When a plug is pushed into a motor's power socket, the nine crimped pins are pushed back, and this part must hold them and keep the phases, on a bus of up to 750 V, apart behind their disc; 10,000 a year are needed, for about 100 °C. Distances run outward from the hood's floor, on which it can stand outside a 15.2 mm opening: the insert in front begins at 2.2 mm with a 17.55 mm sleeve of 15.15 mm bore, divided by 0.8 mm walls into four 60 degree chambers below and one above for the small pins, and its rim sends three dogs back to the hood, 120 degrees wide at the top and 40 at 130 and 230 degrees from it. The pins' collars have their rear faces at 9.4 mm (at the earth pin it is the 0.3 mm eye of the spring soldered behind its collar), and behind them come crimp barrels of 2 mm for three phases and earth at 5.1 mm radius and of 1.5 mm for five small pins.

The pins' collars have to be backed up inside the insert's chambers, so the part is a plate with a tower for each chamber. The towers are 0.15 mm smaller all round and end at 9.25 mm, which leaves the collars 0.15 mm to float. They fill the chambers behind the disc with insulation.

The plate is 2 mm thick and 17.55 mm across, the same as the sleeve it lies against. Its rim is cut away where the insert's three dogs pass, and what remains between them forms the feet that stand on the hood's floor. From there the push of a plug goes straight into metal. The plate has 0.2 mm of play, so the barrel clamps neither part.

Holes of 2.15 and 1.65 mm pass the crimp barrels but not the collars. It is moulded in the flame-retardant, glass-filled polyamide that 100 °C calls for, with draft on every tower so that it also slides in easily.

The model, in CadQuery:

```python
"""Power retainer. Its z runs outward from the hood's floor, and its x points up."""

import math
import cadquery as cq

DRAFT = 1  # degrees
GAP = 0.2  # clearance between faces that stay as cast or moulded
SEAT_X = -13.3
DOGS = ((0, 120), (130, 40), (230, 40))
INSERT_D = 18
INSERT_X = -26.5
INSERT_T, INSERT_WALL, RETAINER_T = 3, 1.2, 2
CONTACT_COLLAR, FLOAT = 0.8, 0.15  # the contacts float, to find their sockets
POWER_PIN, SIGNAL_PIN = (2, 3.2, 2), (1, 2, 1.5)  # diameters of pin, collar and crimp barrel
POWER_AT, PHASE_ANGLES, EARTH_ANGLE, POWER_PITCH = 5.1, (180, 240, 300), 0, 60  # from the side toward the top
AUX_PLACES = ((5.6, 90), (5.6, 62), (5.6, 118), (2.9, 90), (0, 0))  # sensor, sensor, brake, brake, shield
FENCE_T, FENCE_AT, CELL_R = 0.8, 2.4, 0.6  # walls between the power insert's chambers


def polar(radius, degrees):
    return radius * math.cos(math.radians(degrees)), radius * math.sin(math.radians(degrees))


INSERT_Z = SEAT_X - INSERT_X
SLEEVE_END_D = INSERT_D - GAP - 0.25
SLEEVE_BORE, SLEEVE_Z = SLEEVE_END_D - 2 * INSERT_WALL, GAP + RETAINER_T
DISC_FROM = INSERT_Z - INSERT_T
COLLAR_FROM = DISC_FROM - CONTACT_COLLAR
POWER_WAYS = [polar(POWER_AT, a) for a in (*PHASE_ANGLES, EARTH_ANGLE)]
AUX_WAYS = [polar(*place) for place in AUX_PLACES]


def contact_holes(ways, pin):
    """For the crimp barrels."""
    return (
        cq.Workplane("XY")
        .pushPoints([(up, side) for side, up in ways])
        .circle((pin[2] + FLOAT) / 2)
        .extrude(DISC_FROM)
    )


def foot_plate():
    """Its feet stand on the hood, between the dogs."""
    inner, outer = SLEEVE_BORE / 2 - FLOAT / 2, SLEEVE_END_D / 2
    plan = cq.Workplane("XY", origin=(0, 0, SLEEVE_Z)).moveTo(*polar(inner, DOGS[0][0] - DOGS[0][1] / 2))
    for (middle, span), (next_middle, next_span) in zip(DOGS, DOGS[1:] + DOGS[:1]):
        start, end = middle + span / 2, (next_middle - next_span / 2) % 360
        plan = (
            plan.threePointArc(polar(inner, middle), polar(inner, start))
            .lineTo(*polar(outer, start))
            .threePointArc(polar(outer, (start + end) / 2), polar(outer, end))
            .lineTo(*polar(inner, end))
        )
    top = plan.close().val()
    draft = RETAINER_T * math.tan(math.radians(DRAFT))
    bottom = top.offset2D(-draft, "intersection")[0].translate(cq.Vector(0, 0, -RETAINER_T))
    return cq.Workplane(obj=cq.Solid.makeLoft([top, bottom]))


def tower(start, span, inner_via):
    """Fills one chamber of the insert; its inner arc passes through the angle inner_via."""
    rim, end = (SLEEVE_BORE + FENCE_T) / 2, start + span
    return (
        cq.Workplane("XY", origin=(0, 0, SLEEVE_Z))
        .moveTo(*polar(FENCE_AT, start))
        .lineTo(*polar(rim, start))
        .threePointArc(polar(rim, start + span / 2), polar(rim, end))
        .lineTo(*polar(FENCE_AT, end))
        .threePointArc(polar(FENCE_AT, inner_via), polar(FENCE_AT, start))
        .close()
        .offset2D(-FENCE_T / 2 - CELL_R)
        .offset2D(CELL_R - FLOAT)
        .extrude(COLLAR_FROM - FLOAT - SLEEVE_Z, taper=0.6 * DRAFT)
    )


retainer = foot_plate()

# a chamber for each phase and for earth, and one for all low-voltage contacts
starts = [90 - a - POWER_PITCH / 2 for a in (*PHASE_ANGLES, EARTH_ANGLE)]
for start in starts:
    retainer = retainer.union(tower(start, POWER_PITCH, start + POWER_PITCH / 2))
power_span = len(starts) * POWER_PITCH
retainer = retainer.union(tower(starts[-1] + power_span, 360 - power_span, starts[-1] + power_span / 2))

retainer = retainer.cut(contact_holes(POWER_WAYS, POWER_PIN)).cut(contact_holes(AUX_WAYS, SIGNAL_PIN))

result = retainer
```
